This nut drives a PFA tube, stretched over a sleeve, into a PTFE body. Heights are from the ring that stops its rim.

- Body: external M39 × 2 thread, 0.5 to 19.5.
- Tube: 25.4 mm, passes through with 0.1 to 0.5 play.
- Sleeve under the tube: slope at 40° to the axis, from 29.5 across at 21.9 to 23.4 at 25.6. The 1.4 mm tube wall should be pinched about 15% just before the stop.
- Stop ring: 43 across. Two sprung teeth reach out to 45.3, tops at −0.1. The nut must click them, often, in its last 0.5 mm only, wherever its thread starts.
- A loose ring with a 46.4 hole slides below; hold it back, but reach no lower than −2.
- Thrust 1,000 N; 0 to 50 °C, expanding with tube and body.
- Turned by hand or hook spanner.
- Fluoropolymer mouldings: 7 mm thick at most.
- 5,000 a year.

PFA expands much like the tube and body, so the grip changes little between 0 and 50 °C. It is weak, though, and that shapes the crown. The cone stands at 38°, 2° steeper than the sleeve's slope, and pinches hardest at the bulge. Behind it a 55° haunch leads the thrust into the wall, with a 1.2 radius at the root. I still estimate 13 MPa there at 1,000 N, close to yield, so this is the place to test. The crown is 6.5 thick, within the moulding limit.

The hole is 25.75 once its edge is rounded, 0.35 over the tube. The thread runs out through the haunch's root, so its pin can unscrew.

Twenty-four ribs, 49.4 across, serve hand and hook spanner. Under each hangs a lug 1.2 deep with an inner step of 0.6, which meets the teeth 0.5 before the stop and clicks every 15°. The lugs also hold back the loose ring.

The model, in CadQuery:

```python
"""Tube nut."""

from math import cos, radians, tan
import cadquery as cq

DRAFT = 0.6
SLOPE = tan(radians(DRAFT))
TUBE_OD = 25.4
NUT_THREAD_D = 39
REAR_RAMP = 40
NUT_D = 47.2
NUT_H = 29
CROWN_D, CROWN_ANGLE, CROWN_FLATS, FACET_ANGLE = 41, 15, 44, 9
RIB_D, RIB_W, LONG_RIBS, RIBS, SHORT_RIB_H = 49.4, 3, 8, 24, 20
LUG_T, LUG_H = 1.5, 1.2
TRIP_H = 0.6  # a step inside each lug clicks in the last quarter turn, wherever the threads start
NUT_HOLE_D, NUT_MOUTH_D = TUBE_OD + 0.1, 28  # the hole is 0.3 over the tube once its edge is rounded
SHOULDER_Z = 22.5  # a shallower hole would leave the crown too thick to mould
SHOULDER_D, HAUNCH, HAUNCH_R = 33, 55, 1.2  # a haunch leads the thrust into the wall
CONE_D, CONE_RAMP, CONE_R = 31.2, REAR_RAMP - 2, 0.8  # presses at the bulge and opens toward the sleeve's tip
CONE_TOP = SHOULDER_Z + (CONE_D - NUT_HOLE_D) / 2 / tan(radians(CONE_RAMP))

wall, thread, rib = NUT_D / 2, NUT_THREAD_D / 2, RIB_D / 2
root = (thread, SHOULDER_Z + (thread - SHOULDER_D / 2) * tan(radians(HAUNCH)))
section = (
    cq.Sketch()
    .polygon([(thread + 0.2, 0), (wall, 0), (wall - NUT_H * SLOPE, NUT_H), (NUT_MOUTH_D / 2, NUT_H),
              (NUT_HOLE_D / 2, CONE_TOP), (CONE_D / 2, SHOULDER_Z), (SHOULDER_D / 2, SHOULDER_Z), root,
              (thread, 0.2), (thread + 0.2, 0)])
    .vertices(cq.selectors.NearestToPointSelector((NUT_HOLE_D / 2, CONE_TOP, 0))).fillet(CONE_R).reset()
    .vertices(cq.selectors.NearestToPointSelector((CONE_D / 2, SHOULDER_Z, 0))).fillet(CONE_R).reset()
    .vertices(cq.selectors.NearestToPointSelector((*root, 0))).fillet(HAUNCH_R).reset()
)
nut = cq.Workplane("XZ").placeSketch(section).revolve(360, (0, 0, 0), (0, 1, 0))

# eight facets run out below the crown
facet_flats = CROWN_FLATS + 2 * NUT_H * tan(radians(FACET_ANGLE))
facets = (
    cq.Workplane("XY")
    .polygon(LONG_RIBS, facet_flats / cos(radians(180 / LONG_RIBS)))
    .extrude(NUT_H, taper=FACET_ANGLE)
)
nut = nut.intersect(facets)

for place, height in enumerate((NUT_H, SHORT_RIB_H, SHORT_RIB_H)):  # ribs for the hook spanner
    nut = nut.union(
        cq.Workplane("XY")
        .polarArray(rib - RIB_W / 2, place * 360 / RIBS, 360, LONG_RIBS)
        .rect(RIB_W, RIB_W)
        .extrude(height, taper=DRAFT)
    )

# crown chamfer
crown = (
    cq.Workplane("XZ")
    .moveTo(CROWN_D / 2, NUT_H)
    .polarLine(2 * RIB_W, -CROWN_ANGLE)
    .polarLine(RIB_W, 90 - CROWN_ANGLE)
    .polarLine(2 * RIB_W, 180 - CROWN_ANGLE)
    .close()
    .revolve(360, (0, 0, 0), (0, 1, 0))
)
nut = nut.cut(crown)

for width, height in ((LUG_T, LUG_H), (RIB_W, TRIP_H)):  # a lug under each rib; its step trips the click arms
    nut = nut.union(
        cq.Workplane("XY")
        .polarArray(rib - width / 2, 0, 360, RIBS)
        .rect(width, RIB_W)
        .extrude(-height, taper=2)
    )

result = nut
```
